Inside a toy robot's chest, one part has to carry the head's ejector, a lamp and a switch, and back up the chest button. Datum: neck axis, heights from the torso's underside, front negative y.

- Ejector post: slides up 8 mm from rest. Bore 9.1 mm at height 30.5, narrowing at 0.55° a side to a roof at 56.4.
- Its spring, 5.8 mm outside, stands at 29.5 and pushes 3.2 N.
- Lamp: 3 mm, with a 3.8 mm rim 1 mm thick, rim bottom at 26.9, shining up the axis.
- Switch: 5.8 x 5.8 x 8 mm, centre x 9.4, bottom at 25.5; wires to the rear.
- Button stem: 3.35 mm, at height 20.5, sliding along y through y -17; its 6.2 mm spring seats there. After its 2.5 mm stroke the stem's 4.7 mm shoulder stops there and pushes back with 50 N. The button's catch arm, 6 mm wide, slides with its underside at 31, back to y -7.
- Shell bosses: 4.6 mm, at (±13.5, height 19.5), ending at y -16.2, for 2.3 mm screws from behind.

100,000 a year.

The jobs lie in two planes, so the frame is an angle: a level shelf with its top at 29.5, and an upright apron at y -17 that hangs from it. Both are about 1.6 to 2.4 mm thick. Two gussets join them, one on each side of the button's stem.

The screws sit only 1 mm below the stem's line, so the 50 N pulls them nearly straight, 25 N each, and hardly tips the frame. The stem runs in a 3.5 mm hole with a lead-in.

A tube rises from the shelf to 55.6. Outside, it has the post's own taper and guides it with 0.15 mm of play at rest, which the taper opens to 0.3 mm when the post is up. Inside, it holds the spring upright and lets the lamp's light through. With the post up, 17 mm still overlap. Two low rails carry the catch arm, and an open-backed nest holds the switch.

ABS, injection moulded along the tube; one slide from the front forms the apron's holes.

The part in build123d (millimetres):

```python
"""Neck frame. It carries neck post, lamp and head switch, and shuts button and springs into the front shell."""

import math
from build123d import *

WALL = 1.6
DRAFT = 0.8
CLEAR = 2.5
BOSS = 4.6
SPIGOT = 0.8  # the shell's bosses reach this far into the apron, from y -17
BUTTON_TRAVEL = 2.5
BUTTON_STEM_Z = 20.5
GUIDE_Y = -17
HOOK_HALF = 3
ARM_UNDER = 31
ARM_TAIL = -9.5
POST_Z = (35.1, 58)
SHELF_Z = 29.5
POST_FOOT = 30.5
POST_BORE = 9.1
POST_TAPER = 0.55
POST_PLAY = 0.15
DECK_HALF, DECK_BACK, APRON_HALF, APRON_FOOT, FRAME_SCREW = 13.9, 6, 17, 15.6, (13.5, 19.5)
HEAD_SPRING = dict(wire=0.45, outer=5.8, active_coils=10, free_length=39, fitted_length=POST_Z[1] - WALL - SHELF_Z)
SENSOR_X = 9.4
SENSOR_Z = 25.5
SENSOR_SIZE = (5.8, 5.8, 8)


def tan(angle):
    return math.tan(math.radians(angle))


SLOPE = tan(DRAFT)
SIDES = (1, -1)  # the robot's left and right


def facets(corners, side=0):
    """A convex block through its corners: on one side (1 or -1), or across the middle (0)."""
    with BuildPart() as block:
        ConvexPolyhedron([(s * x, y, z) for x, y, z in corners for s in ((side,) if side else SIDES)])
    return block.part.solid()


def rod(d, start, end, draft=0.0):
    """A round from start, where it has the diameter d, to end; with draft it narrows on the way."""
    way = Vector(end) - Vector(start)
    plane = Plane(start, z_dir=way)
    return Solid.make_cone(d / 2, d / 2 - way.length * tan(draft), way.length, plane) if draft else Solid.make_cylinder(d / 2, way.length, plane)


def peg_z(d, at, z0, z1, draft=0.0):
    return rod(d, (*at, z0), (*at, z1), draft)


def peg_y(d, at, y0, y1, draft=0.0):
    return rod(d, (at[0], y0, at[1]), (at[0], y1, at[1]), draft)


def turned(profile, axis=Axis.Z):
    """A profile of (radius, height) about z, or of (length, radius) about x."""
    with BuildPart() as body:
        with BuildSketch(Plane.XZ if axis == Axis.Z else Plane.XY):
            Polygon(*profile, align=None)
        revolve(axis=axis)
    return body.part


def screw_seat(at, joint):
    return [peg_y(CLEAR, at, joint, joint + WALL + 0.05), peg_y(BOSS + 0.2, at, joint - SPIGOT, joint)]


def apron_holes():
    """The guide of the button's stem, with its lead-in, and the seats of the frame's two screws."""
    guide = facing((0, GUIDE_Y, BUTTON_STEM_Z), (0, 1, 0)) * turned([(0, 0), (2.15, 0), (1.75, 0.4), (1.75, SPIGOT + WALL + 0.1), (0, SPIGOT + WALL + 0.1)])
    return [guide, *(cut for side in SIDES for cut in screw_seat((side * FRAME_SCREW[0], FRAME_SCREW[1]), GUIDE_Y + SPIGOT))]


def switch_nest():
    width, depth, _ = SENSOR_SIZE
    return facets([(SENSOR_X + x * (width / 2 + more), y, z) for z, more in ((SENSOR_Z, 0.05), (SHELF_Z + 1, 0.11)) for x in SIDES for y in (-depth / 2 - more, DECK_BACK + 1)], 1)


def facing(at, way):
    """A place whose z points that way."""
    return Location(Plane(at, z_dir=way))


under, apron, top = SHELF_Z - WALL, GUIDE_Y + SPIGOT + WALL, POST_Z[1] - WALL - 0.8
root = POST_BORE - POST_PLAY + 2 * (POST_FOOT - SHELF_Z) * tan(POST_TAPER)
width, depth, _ = SENSOR_SIZE
with BuildPart() as frame:
    add(facets([(x, y, z) for x, y in ((APRON_HALF, GUIDE_Y), (APRON_HALF, apron + 1), (DECK_HALF, -6), (DECK_HALF, DECK_BACK)) for z in (under, SHELF_Z)]))
    add(facets([(APRON_HALF - (under - z) * SLOPE, y, z) for z in (APRON_FOOT, under) for y in (GUIDE_Y + (under - z) * tan(POST_TAPER), apron + (z - FRAME_SCREW[1]) * tan(POST_TAPER))]))
    # Gussets, rails and the nest of the switch
    gusset = [(5.1 + x * (0.65 - (under - z) * SLOPE), y, z) for y, z in ((apron - 1, under), (DECK_BACK, under), (DECK_BACK, under - 1), (apron - 1, APRON_FOOT + 1)) for x in SIDES]
    add([facets(gusset, side) for side in SIDES])
    rail = [(x, y, z) for x in (HOOK_HALF - 1.4, HOOK_HALF - 0.2) for y, z in ((GUIDE_Y, SHELF_Z), (GUIDE_Y + 1.5, ARM_UNDER - 0.1), (ARM_TAIL + BUTTON_TRAVEL, ARM_UNDER - 0.1), (ARM_TAIL + BUTTON_TRAVEL, SHELF_Z))]
    add([facets(rail, side) for side in SIDES])
    nest = [(x, y, z) for z, less in ((under, 0), (SENSOR_Z - 1.4, 0.06)) for x in (SENSOR_X - width / 2 - 1.3 + less, DECK_HALF - 0.2 - less) for y in (less - depth / 2 - 1.4, depth / 2 - less)]
    add(facets(nest, 1))
    add(switch_nest(), mode=Mode.SUBTRACT)
    # The tube guides the post outside and holds the spring inside, round the lamp
    add(peg_z(root, (0, 0), SHELF_Z, top, POST_TAPER))
    chamfer(frame.edges().sort_by(Axis.Z)[-1], 0.3)
    add([peg_z(HEAD_SPRING["outer"] + 0.3, (0, 0), SHELF_Z, top, -POST_TAPER), peg_z(3.1, (0, 0), under, SHELF_Z)], mode=Mode.SUBTRACT)
    add(apron_holes(), mode=Mode.SUBTRACT)

result = frame.part
```
